Fixed cover over the sliding leg drive of a toy spider robot.

- It keeps the slider down while eight legs push it up, 2.6 N in normal running and more when a child forces a leg.
- Datum: x forward, y left, z above the floor.
- Slider: top at z = 33.5, rails out to y = ±25.5, moving ±4.2 mm. Its middle bar rises to z = 34.5 within y = ±15.8.
- A bracket and rod on the slider need y = −3 to 5 free for all x below 7.1.
- The base offers ledges at z = 33.55, y = ±20.4 to ±21.9, for x = −3 to 2.8 and 21.4 to 30.5.
- It also has four pegs, 4 mm thick, at x = 0.5 and 28.7, y = ±19.7, top z = 40.
- The closed body has ribs at z = 38, at x = 1 and 19, outboard of y = ±24. Leg bearings start at y = ±26.4.
- A child fits it by hand, without tools. 60,000 a year.

The cover must go on by thumb and then resist an upward push. It is an ABS moulding with four sockets for the pegs. Each is 0.03 mm tight at the top, with two crush ribs that take up tolerance. Below that the socket is wider than the peg, by 0.8 mm at its mouth, 0.29 mm where the mouth's lead-in ends and 0.16 mm where the tight part begins, so the pegs find their way before any force is needed.

It rests on the base's ledges. That sets its underside 0.05 mm above the slider, which runs flat against it.

The top of its rails lies at z = 37.9, only 0.1 mm under the body's ribs. If a forced leg starts to lift the cover, the ribs take the load and the pegs are spared.

Each rail is a hollow channel with 1.6 mm walls, reaching y = ±26 so that the slider's edge stays covered. Two cross bars, starting at x = 7.5 and 28.4, join the rails clear of the moving bracket. The raised blocks and the box on top are hollow too.

The model, in FreeCAD:

```python
"""Frame cover."""

import math
import FreeCAD as App
import Part
from FreeCAD import Vector

WALL = 1.6
DRAFT = 1
CRUSH, RIB_D, RIB_LEAD, RIB_ANGLES = 0.2, 0.8, 0.6, (-20, 160)  # crush ribs
HUB_TIGHT = 0.03
FRAME_Y = (17.2, 26)
FRAME_Z = (32, 33.5)
FRAME_GAPS = (0.3, 0.05)  # the slider's play: above the base's guides that it lies on, and below this cover, which the legs press it against
COVER_X, COVER_Z = (-5.5, 32.2), (FRAME_Z[1] + FRAME_GAPS[1], 37.9)
COVER_PEGS, PEG_Y, PEG_D, PEG_TOP, PEG_BOSS = (0.5, 28.7), 19.7, 4, 40, 6.6  # x of each pair
SOCKET_TOP = PEG_TOP + 0.3  # the front sockets are open here
COVER_BLOCK = (5.4, 24.4, 23.2, 51)  # x, x, outer y, top
COVER_BOX = (-9, 10.9, -3.8, 45)  # x, x, inner y, top
COVER_BARS = [(7.5, 10.9), (28.4, 31.8)]
BOSS_SEAM = -25  # within the rail's inner wall


def slope(degrees):
    return math.tan(math.radians(degrees))


def rectangle(x0, x1, y0, y1, r=0):
    return [(x0, y0, r), (x1, y0, r), (x1, y1, r), (x0, y1, r)]


def closed(arcs):
    """A wire from arcs (start, middle, end), or sharp corners, joined by straight lines."""
    edges = []
    for this, following in zip(arcs, arcs[1:] + arcs[:1]):
        if len(this) == 3:
            edges.append(Part.Arc(*this).toShape())
        edges.append(Part.LineSegment(this[-1], following[0]).toShape())
    return Part.Wire(edges)


def rounded(corners, z, inset=0):
    """A convex, counterclockwise polygon with rounded corners at height z, moved inward by inset."""
    points, arcs = [Vector(x, y, z) for x, y, _ in corners], []
    for k, (_, _, r) in enumerate(corners):
        into = (points[k] - points[k - 1]).normalize()
        out = (points[(k + 1) % len(points)] - points[k]).normalize()
        turn = into.getAngle(out)
        inward = Vector(0, 0, 1).cross(into + out).normalize()
        corner = points[k] + inward * (inset / math.cos(turn / 2))
        if not r:
            arcs.append([corner])
            continue
        r = r - inset
        reach, rise = r * math.tan(turn / 2), r / math.cos(turn / 2) - r
        arcs.append([corner - into * reach, corner + inward * rise, corner + out * reach])
    return closed(arcs)


def drafted(corners, z0, z1, inset=0, draft=DRAFT):
    """A prism of that outline at z0, narrowing toward z1 by its draft."""
    ends = [(z0, inset), (z1, inset + abs(z1 - z0) * slope(draft))]
    return Part.makeLoft([rounded(corners, z, i) for z, i in ends], True, True)


def boss(x, y, d, z0, z1, draft=0, seam=0):
    """A round feature of diameter d at z0, narrowing toward z1, with its seam at that angle."""
    high, base = abs(z1 - z0), Vector(x, y, min(z0, z1))
    if draft:
        radii = [d / 2, d / 2 - high * slope(draft)]
        if z1 < z0:
            radii.reverse()
        solid = Part.makeCone(radii[0], radii[1], high, base)
    else:
        solid = Part.makeCylinder(d / 2, high, base)
    return solid.rotated(base, Vector(0, 0, 1), seam)


def block(x0, x1, y0, y1, z0, z1, draft=0):
    return drafted(rectangle(x0, x1, y0, y1), z0, z1, 0, draft)


def crush_rib(x, y, angle, z0, z1):
    """A rib along a press fit, with a lead-in beyond z1; it yields, and so takes up the scatter of both parts"""
    at = Vector(x, y, 0) + polar((PEG_D + RIB_D) / 2 - CRUSH, angle)
    return [
        boss(at.x, at.y, RIB_D, z0, z1, seam=angle),
        boss(at.x, at.y, RIB_D, z1, z1 + math.copysign(RIB_LEAD, z1 - z0), 25, seam=angle),
    ]


def make_frame_cover():
    """Two upper rails with their blocks and bosses, joined by two bars; it keeps the slider down, and so the legs in their bearings."""
    (x0, x1), (y0, y1), (z0, z1), (a, b, outer, top) = COVER_X, FRAME_Y, COVER_Z, COVER_BLOCK
    under = z1 - WALL
    part = drafted(rectangle(x0, x1, y0, y1, 0.8), under, z1, draft=0)
    part = part.makeChamfer(0.4, [e for e in part.Edges if e.CenterOfMass.z > z1 - 0.01])
    part = part.fuse(drafted(rectangle(x0, x1, y0, y1, 0.8), under, z0))
    part = part.cut(drafted(rectangle(x0, x1, y0, y1, 2), z0, under, WALL))
    part = part.fuse(drafted([(a, y0 + 0.4, 0), (b, y0 + 0.4, 0), (b, outer - 1.2, 0), (b - 1.2, outer, 0), (a + 1.2, outer, 0), (a, outer - 1.2, 0)], z1, top))
    part = part.cut(drafted(rectangle(a + 1.6, b - 1.6, y0 + 1.8, outer - 1.4, 0.5), under, top - 1.5))
    for x, high in zip(COVER_PEGS, (PEG_TOP + 3, SOCKET_TOP)):
        part = part.fuse([
            boss(x, PEG_Y, PEG_BOSS, under, high, DRAFT, BOSS_SEAM),
            boss(x, PEG_Y, PEG_BOSS, under, z0, DRAFT, BOSS_SEAM),
        ])
        for bore in (
            boss(x, PEG_Y, PEG_D + 0.3, z0, z1 - 0.3, DRAFT),
            boss(x, PEG_Y, PEG_D - HUB_TIGHT, z1 - 0.3, SOCKET_TOP),
            boss(x, PEG_Y, PEG_D - 0.8, SOCKET_TOP, PEG_TOP + 1.5, DRAFT),
            boss(x, PEG_Y, PEG_D + 0.8, z0, z0 + 0.35, 45),
        ):
            part = part.cut(bore)
        for angle in RIB_ANGLES:
            part = part.fuse(crush_rib(x, PEG_Y, angle, SOCKET_TOP, z1 + 0.4))
    part = part.removeSplitter()
    part = part.fuse(part.mirror(Vector(0, 0, 0), Vector(0, 1, 0)))
    for bar in COVER_BARS:
        part = part.fuse(block(*bar, -y0 - 0.4, y0 + 0.4, under, z1))
    a, b, inner, top = COVER_BOX
    part = part.fuse(block(a, b, 1.4 - y0, inner, under, top, DRAFT))
    part = part.fuse(block(x0 + 1, b, -y0 - 0.4, 2 - y0, under, z1))
    part = part.cut(block(a + 1.5, b - 1.5, 2.9 - y0, inner - 1.5, under, top - 1.5, DRAFT))
    return part.removeSplitter()


def polar(r, degrees):
    return Vector(r * math.cos(math.radians(degrees)), r * math.sin(math.radians(degrees)), 0)


result = make_frame_cover()
Part.show(result)
```
